The undriven end of a sliding column needs a piece that carries two 12 mm shafts on two rail carriages and follows wherever the driven end goes. Taking mid-height between the carriages as datum, they are centred at ±25 mm, 20 mm wide, each with two M3 threads 15 mm apart in height; the upper shaft, tapped M6, is at 44 mm and must be held fast with its end 9 mm in front of the carriages' face, while the lower, at −7 mm, needs 0.3 mm of freedom along its length. Neighbours close to 23 mm, half a loaded column weighs about 11 N, and 240 pieces are needed a year.

With only 11 N to carry, stiffness and squareness matter more than strength. A 14 mm thick slider milled from 6061 bar gives both, and its 22.5 mm width clears the neighbour by 0.5 mm.

The upper shaft is clamped against the floor of a 12.01 mm seat, 5 mm deep, by an M6 screw sunk 6 mm into the back. That floor is held to ±0.02 mm from the carriages' face, since an error there would pull the carriages off their rails or press them onto these.

The lower seat is the same bore with no thread or screw. The shaft is located sideways and slides lengthwise, so its length need not match the upper one's.

A 2 mm ledge on the back rests on the lower carriage and squares the slider while its four M3 screws are tightened. The lower part is a leg 16 mm wide, which keeps the moving mass down.

CAD program (build123d, mm):

```python
"""Front slider."""

import math
from build123d import *

SEAT_BORE = 12.01
SHAFT_SCREW = 6
COLUMN_LEVELS, ROW_LEVELS = (44, -7), (59, 7)  # upper and lower shaft of a column, and of the rows that cross it, above mid-height between the carriages
LEAD_IN = 0.5
PITCH = {3: 0.5, 4: 0.7, 5: 0.8, 6: 1, 12: 1, 15: 1}
TAP_DRILL = {3: 2.5, 4: 3.3, 5: 4.2, 6: 5, 12: 11}
CLEAR = {3: 3.4, 4: 4.5, 5: 5.5, 6: 6.6}
COUNTERBORE = {3: 6.2, 4: 8, 5: 10, 6: 11}
DRILL_POINT = 140
TAP_ROOM = 3
RAIL_LEVELS = (25, -25)
CARRIAGE_W = 20
CARRIAGE_HOLES = (-7.5, 7.5)
SLIDER_SCREWS = [level + hole for level in RAIL_LEVELS for hole in CARRIAGE_HOLES]
SLIDER_W, SLIDER_T, SLIDER_TOP, SLIDER_FOOT = 22.5, 14, 72, -37
LEG_W, LEG_TOP, LEG_RUN, LEG_R = 16, 16, 3, 6.5
SEAT_DEPTH, SHAFT_SCREW_SINK, CARRIAGE_SCREW_GRIP = 5, 6, 5.3
BOSS_H, BOSS_L = 10, 15  # only on the driven end's slider
FOLLOWER_BORE_DEPTH, FOLLOWER_THREAD_DEPTH = 4.1, 9.5  # only in the driven end's slider
LEDGE_Z, LEDGE_L = RAIL_LEVELS[1] + CARRIAGE_W / 2, 2  # rests on the lower carriage's ground side, which squares the slider
TAB_L, TAB_H = 6, 8
FLAG_SCREW_Z, FLAG_THREAD_DEPTH = 25, 8
HANGING = (Align.CENTER, Align.CENTER, Align.MAX)


def facing(point, normal):
    """A place on a face, with Z pointing out of the metal."""
    return Plane(origin=point, z_dir=normal).location


def drill(points, normal, d, depth, pointed=False):
    """Holes in the part being built; a pointed one ends in the drill's point, any other blind one is flat."""
    with Locations(*[facing(p, normal) for p in points]):
        Cylinder(d / 2, depth, align=HANGING, mode=Mode.SUBTRACT)
        if pointed:
            with Locations((0, 0, -depth)):
                Cone(0, d / 2, d / 2 / math.tan(math.radians(DRILL_POINT / 2)), align=HANGING, mode=Mode.SUBTRACT)


def tap_blind(points, normal, size, depth, room=TAP_ROOM):
    """Blind threads, drilled some pitches deeper."""
    drill(points, normal, TAP_DRILL[size], depth + room * PITCH[size], pointed=True)
    drill(points, normal, size, depth)


def lead_in(points, normal, d):
    """Chamfers on the mouths of bores."""
    with Locations(*[facing(p, normal) for p in points]):
        Cone(d / 2 - LEAD_IN, d / 2 + LEAD_IN, 2 * LEAD_IN, align=HANGING, mode=Mode.SUBTRACT)


def rounded_polygon(points):
    """A sketch through (x, y, corner radius)."""
    with BuildSketch(mode=Mode.PRIVATE) as outline:
        Polygon(*[(x, y) for x, y, _ in points], align=None)
        for x, y, radius in points:
            if radius:
                fillet(outline.vertices().sort_by_distance((x, y, 0))[0], radius)
    return outline.sketch


REAR = (0, 1, 0)
FRONT = (0, -1, 0)


def slider_outline(waisted):
    """Its face, as (Z, X, corner radius)."""
    half = SLIDER_W / 2
    leg = [(LEG_TOP, half, 0), (LEG_TOP - LEG_RUN, LEG_W / 2, LEG_R), (SLIDER_FOOT, LEG_W / 2, 0)]
    side = [(SLIDER_TOP, half, 0)] + (leg if waisted else [(SLIDER_FOOT, half, 0)])
    return side + [(z, -x, radius) for z, x, radius in reversed(side)]


levels = COLUMN_LEVELS
waisted = True
tab = False
driven = False  # the driven end's slider also has a boss for a cam follower, a spare seat and more threads; none is made here

outline = rounded_polygon(slider_outline(waisted))
with BuildPart() as body:
    with BuildSketch(Plane.YZ):
        with Locations((0, SLIDER_FOOT)):
            Rectangle(SLIDER_T, SLIDER_TOP - SLIDER_FOOT, align=(Align.MAX, Align.MIN))
        Polygon((0, LEDGE_Z), (LEDGE_L - LEAD_IN, LEDGE_Z), (LEDGE_L, LEDGE_Z + LEAD_IN), (LEDGE_L, 0), (0, 0), align=None)
        if driven:
            Rectangle(BOSS_L, BOSS_H, align=(Align.MIN, Align.CENTER))
        if tab:
            with Locations((0, SLIDER_TOP)):
                Rectangle(TAB_L, TAB_H, align=(Align.MIN, Align.MAX))
    extrude(amount=SLIDER_W, both=True)
    extrude(Plane.ZX * outline, 2 * SLIDER_T, both=True, mode=Mode.INTERSECT)
    seats = [(0, -SLIDER_T, z) for z in levels]
    if waisted and driven:
        seats.append((0, -SLIDER_T, ROW_LEVELS[0]))  # a spare seat at the rows' level
        tap_blind([(0, -SLIDER_T, FLAG_SCREW_Z)], FRONT, 3, FLAG_THREAD_DEPTH)
    drill(seats, FRONT, SEAT_BORE, SEAT_DEPTH)
    lead_in(seats, FRONT, SEAT_BORE)
    screws = [(0, -SLIDER_T, z) for z in SLIDER_SCREWS]
    drill(screws, FRONT, CLEAR[3], SLIDER_T)
    drill(screws, FRONT, COUNTERBORE[3], SLIDER_T - CARRIAGE_SCREW_GRIP)
    screwed = [(0, LEDGE_L, levels[0])]
    drill(screwed, REAR, CLEAR[SHAFT_SCREW], LEDGE_L + SLIDER_T)
    drill(screwed, REAR, COUNTERBORE[SHAFT_SCREW], LEDGE_L + SHAFT_SCREW_SINK)
    if driven:
        drill([(0, BOSS_L, levels[1])], REAR, CLEAR[SHAFT_SCREW], BOSS_L)  # room for the tap, along the boss
        drill([(0, 0, levels[1])], REAR, SHAFT_SCREW, SLIDER_T)
        drill([(0, BOSS_L, 0)], REAR, 4, FOLLOWER_BORE_DEPTH)  # reamed
        tap_blind([(0, BOSS_L - FOLLOWER_BORE_DEPTH, 0)], REAR, 4, FOLLOWER_THREAD_DEPTH - FOLLOWER_BORE_DEPTH)
        lead_in([(0, BOSS_L, 0)], REAR, 4)

result = body.part
```
